We need the wheel that carries a 2.7 t tracked robot on its rubber track. Each robot has fourteen, so 420 a year.

It turns on a fixed 25 mm axle, between frame plates 200 mm apart. The axle lies 50 mm from the track's running surface. The track's guide lugs pass the wheel's middle: they lie 19 to 41 mm to each side of it and stand 21 mm high.

Use two 3205 bearings (25 × 52 × 20.6) and two 32 × 52 × 7 shaft seals. A 32 mm distance tube, cut to suit your wheel, stands between the inner rings, and a 32 mm ring stands on the axle outside each bearing, for the seal to run on. The axle's end bolts clamp that stack. The clamping force must not pass through the balls.

On a kerb edge one wheel may carry 13 kN. It turns at up to about 270 rpm, in mud and water.

The load comes in on both sides of the guide lugs, so the roller has two treads of 100 mm diameter, each 50 mm wide, with a waist between them. The waist is 92 mm long and 52 mm in diameter. That leaves 5 mm beside the lugs and 3 mm over their tips.

At 192 mm long, the roller leaves 4 mm to each frame plate. The bearings sit under the treads, so the waist carries little bending.

It is turned from C45 bar, as every surface is round. The outer rings turn under the load, so their seats are a press fit, N7 on 52 mm. Each seat is deep enough for bearing and seal.

The first bearing rests on a shoulder and places the roller. The second seat is 0.5 mm deeper, so that bearing stops on the distance tube instead, and the clamp runs only through the inner rings. The 33.5 mm middle bore clears the tube.

The model, in OpenSCAD:

```openscad
/* Roller. */

$fn = 180;

SEAT_GRIP = 0.02;
ROLLER_D = 100;
ROLLER_L = 192;
ROLLER_WAIST_D = 52;
ROLLER_WAIST_L = 92;
WHEEL_BEARING_D = 52;
WHEEL_BEARING_W = 20.6;
SPACER_D = 32;
SEAL_ROOM = 8;
ROLLER_SPAN = ROLLER_L - 2 * (SEAL_ROOM + WHEEL_BEARING_W);  // between the bearings
SEAT_FLOAT = 0.5;  // the second bearing of a wheel is pressed in by both rings until it meets the distance tube, this far short of its shoulder
EDGE = 1;

function unit(v) = v / norm(v);
function point(c) = [c[0], c[1]];

// The points of an outline with corners given as [x, y] or [x, y, chamfer].
function outline(corners) = let (n = len(corners)) [
    for (k = [0 : n - 1])
        let (
            c = corners[k],
            p = point(c),
            a = point(corners[(k + n - 1) % n]) - p,
            b = point(corners[(k + 1) % n]) - p
        )
        each len(c) > 2 ? [p + unit(a) * c[2], p + unit(b) * c[2]] : [p]
];

// Two seats for a seal and a 3205. The first one's shoulder touches its outer ring, and places the wheel.
function wheel_bore(span, length) =
    let (
        seat = (WHEEL_BEARING_D - SEAT_GRIP) / 2,
        shoulder = 44 / 2,
        spacer = (SPACER_D + 1.5) / 2
    ) [
        [seat, length / 2, EDGE],
        [seat, span / 2 - SEAT_FLOAT],
        [shoulder, span / 2 - SEAT_FLOAT, EDGE],
        [shoulder, span / 2 - 3],
        [spacer, span / 2 - 3, EDGE],
        [spacer, -span / 2 + 3, EDGE],
        [shoulder, -span / 2 + 3],
        [shoulder, -span / 2, EDGE],
        [seat, -span / 2],
        [seat, -length / 2, EDGE]
    ];

module roller() {
    tread = [
        [ROLLER_D / 2, -ROLLER_L / 2, EDGE],
        [ROLLER_D / 2, -ROLLER_WAIST_L / 2, EDGE],
        [ROLLER_WAIST_D / 2, -ROLLER_WAIST_L / 2],
        [ROLLER_WAIST_D / 2, ROLLER_WAIST_L / 2],
        [ROLLER_D / 2, ROLLER_WAIST_L / 2, EDGE],
        [ROLLER_D / 2, ROLLER_L / 2, EDGE]
    ];
    rotate_extrude()
        polygon(outline(concat(tread, wheel_bore(ROLLER_SPAN, ROLLER_L))));
}

roller();
```
